This is the link between a hoist's strap and its spreader bar. It turns with the patient and lets the bar see-saw 30° and roll 25° each way.

Datum: the crossing of the joint's axes, z up. The swivel body's underside lies at 16.5, with a 10.2 mm hole. Inside, a thrust bearing of bore 10 ends at 25.75, and an M10 castle nut 8 mm high sits on it, locked by a 2.5 mm spring pin at 32.25.

A bronze barrel, 13.93 × 18 mm, turns in your part across the bar. An 8 mm steel pin runs along the bar through the barrel into the bar's two ears, 23 mm apart. Your part must stop the see-saw, and hold the pin even if the barrel breaks.

Load: 2.7 kN, and up to 7.2 kN in a caught fall: the hoist's catch slips at 160 N m, and with the strap run out it pulls at a radius of 22.3 mm on the drum. There's no second path. 60 a year.

With no second load path, I want one piece of hardened and tempered 42CrMo4. Stem and 24 mm ball are turned together, and the ball runs into a 12 mm neck at 45° without a sharp step.

Flats 18 mm apart match the barrel, whose 14 mm bore is reamed across. The pin passes through a closed window, 8.5 mm wide and 18.4 high. Its ends stop the see-saw at about 30°, and its closed bottom catches the pin if the barrel fails. The window also takes off the ball's poles, so what is left is 22.4 mm wide and turns between the ears.

Beside the bore four posts remain, 54 mm² in all: 7,200 / 54 = 133 MPa on average. Bending round the openings raises that several times, which is why the steel is hardened and each eye needs a proof load.

The 9.98 mm stem carries the M10 thread and is cross-drilled for the pin. The finish is blackened.

The part in CadQuery (millimetres):

```python
"""Swivel eye. Origin in the ball's middle; the stem points up. The barrel turns in the bore across the bar. The rocker pin runs along the bar through a closed window,
whose ends stop the see-saw and would hold the pin without the barrel."""

import math
import cadquery as cq

SWIVEL_TOP = -13
SWIVEL_H = 43
SWIVEL_FLOOR = 3.5
THRUST_T = 5.75
CASTLE_H = 8
STEM_PIN_D = 2.5
STEM_PIN_Z = 6.5
EYE_Z = -72.5
EYE_D = 24
EYE_W = 18
EYE_NECK_D = 12
BARREL_D = 14
EYE_WINDOW_W = 8.5
EYE_WINDOW_H = 18.4

STEM_FOOT = SWIVEL_TOP - SWIVEL_H - EYE_Z - 0.5  # from the eye's middle to the stem's shoulder
STEM_THREAD = STEM_FOOT + 0.5 + SWIVEL_FLOOR + THRUST_T
STEM_TOP = STEM_THREAD + CASTLE_H + 2


def swivel_eye_profile():
    """A ball that runs into its neck at 45 degrees."""
    r = EYE_D / 2
    cone = r * math.tan(math.radians(22.5))
    neck = (EYE_NECK_D / 2, cone + r - EYE_NECK_D / 2)
    shoulder = (9.98 / 2, STEM_FOOT)
    points = [
        (0, -r),
        (r, -r),
        (r, cone),
        neck,
        (EYE_NECK_D / 2, STEM_FOOT),
        shoulder,
        (9.98 / 2, STEM_TOP - 1),
        (8 / 2, STEM_TOP),
        (0, STEM_TOP),
        (0, -r),
    ]
    return (
        cq.Sketch()
        .polygon(points)
        .vertices(">X")
        .fillet(r - 0.01)
        .reset()
        .vertices(cq.selectors.NearestToPointSelector((*neck, 0)))
        .fillet(2)
        .reset()
        .vertices(cq.selectors.NearestToPointSelector((*shoulder, 0)))
        .fillet(0.4)
        .reset()
    )


barrel_bore = cq.Workplane("XZ").circle(BARREL_D / 2).extrude(EYE_W, both=True)
pin_hole = (
    cq.Workplane("XZ", origin=(0, 0, STEM_THREAD + STEM_PIN_Z))
    .circle(STEM_PIN_D / 2)
    .extrude(EYE_W, both=True)
)
window = cq.Workplane("YZ").slot2D(EYE_WINDOW_H, EYE_WINDOW_W, 90).extrude(EYE_D, both=True)

eye = (
    cq.Workplane("XZ")
    .placeSketch(swivel_eye_profile())
    .revolve(360, (0, 0, 0), (0, 1, 0))
    .intersect(cq.Workplane("XY").box(2 * EYE_D, EYE_W, 4 * STEM_TOP))
    .cut(barrel_bore)
    .cut(pin_hole)
    .cut(window)
)

result = eye
```
